On each side of a plate drawer a small guide plate slides up and down a post, and this screw clamps it by hand. 2,000 a year. Datum: the post's outer face, measured inwards.

- The post's web is 2.8 mm thick, with an upright slot 3.4 mm wide.
- Behind it lies the guide, 3.04 mm thick, tapped M3.
- A plate holder passes 0.7 mm beyond the guide, so nothing may stick out there.
- Outwards, the case wall is 6 mm from the post, and the drawer runs past it.
- Tightened with the fingers to about 80 N mm; half a turn frees the guide.
- Wiped with 70% ethanol.

Length is tight at both ends. The thread is 5.8 mm long: 2.8 mm to cross the web and 3.0 mm in the guide, so it fills the tapped hole and ends just inside the far face. Outside, a 1.3 mm collar and a 3.2 mm head add up to 4.5 mm, which passes the case wall with 1.5 mm to spare.

The collar, 5 mm in diameter, bears on 0.8 mm of web each side of the slot. At 80 N mm an M3 thread clamps with roughly 80 / (0.2 × 3) = 130 N. The head is 10 mm across for finger and thumb, and the collar holds it off the post.

All of it is round, so it is turned from bar in one piece. Stainless 303 cuts freely and needs no coating against ethanol. Tip and head have 0.4 mm chamfers.

The model, in FreeCAD:

```python
"""Thumbscrew. z = 0 is the post's outer face and z points outwards, so the thread lies below zero."""

import FreeCAD as App
import Part
from FreeCAD import Vector

THUMBSCREW = (3, 5.8, 5, 1.3, 10, 3.2)


def rounds(*steps, z=0):
    """Cylinders of (diameter, length), one on the other from z upward."""
    cylinders = []
    for d, length in steps:
        cylinders.append(Part.makeCylinder(d / 2, length, Vector(0, 0, z)))
        z += length
    return cylinders[0].multiFuse(cylinders[1:]).removeSplitter()


size = THUMBSCREW

d, length, collar, neck, head, high = size
screw = rounds((d, length), (collar, neck), (head, high), z=-length)
rims = sorted(
    [e for e in screw.Edges if isinstance(e.Curve, Part.Circle)],
    key=lambda e: e.CenterOfMass.z,
)
screw = screw.makeChamfer(0.4, [rims[0], rims[-1]])

result = screw
Part.show(result)
```
